We need a hoisting point for the side of a warehouse AGV, four per vehicle and 480 a year. The workshop screws in an M12 hoist ring with a 20 mm shank and a collar of up to 36 mm, then lifts the vehicle.

Take the ring's axis as datum. It is horizontal and square to the edge of a 12 mm structural steel base plate. The plate lies from 4 to 16 mm below the axis, and its edge may be cut to suit. The collar must seat on your part and never on the plate.

The inner face of a sheet shell stands 2 mm outside the plate's edge, with an opening 38 mm wide round the axis. Inboard, 42 mm is free from the edge. Nothing may hang below the plate.

Worst case, two of the four points carry 450 kg on slings that lean 45° along the vehicle's side: 3.1 kN each, square to the axis. Indoors.

The job is a deep thread with a clean seat at the edge of a thin plate. A 12 mm plate can't hold an M12 thread in its edge, so I weld in a block.

- **Stock:** 32 mm square S355 bar, sawn 35 long. It welds readily to the base. Half its width is 16, so its underside lies flush with the plate's.
- **Seat:** the plate's edge is cut back 3 mm round the block, which stands 2 mm proud of it. A 36 collar overhangs the 32 face slightly, but touches nothing else. The face stays 3 mm inside the shell.
- **Thread:** M12, 22 deep, takes the whole 20 mm shank. The drill point ends about 6 mm short of the back, so the hole stays closed. At 3.1 kN the shank sees 3,100 / 84 = 37 MPa in shear.

The thread is tapped after welding, so heat and spatter can't spoil it.

CAD program (CadQuery, mm):

```python
"""Lifting lug. z = 0 on its outer face; it is let into the base's edge and stands proud of it, so that the hoist ring's collar seats on it alone."""

import cadquery as cq

PITCH = {3: 0.5, 4: 0.7, 5: 0.8, 6: 1, 8: 1.25, 10: 1.5, 12: 1.75}
LUG_W = 32
LUG_L = 35
LUG_TAP = 22


def tapped(d, depth):
    """A blind tapped hole, downward from z = 0, with its tap drill running on to a point."""
    core, drilled = d - PITCH[d], depth + 3 * PITCH[d]
    return (
        cq.Workplane("XZ")
        .polyline([
            (0, 0),
            (0, -drilled - 0.18 * core),
            (core / 2, -drilled),
            (core / 2, -depth),
            (d / 2, -depth),
            (d / 2, 0),
        ])
        .close()
        .revolve(360, (0, 0, 0), (0, 1, 0))
    )


lug = cq.Workplane("XY").rect(LUG_W, LUG_W).extrude(-LUG_L).cut(tapped(12, LUG_TAP))

result = lug
```
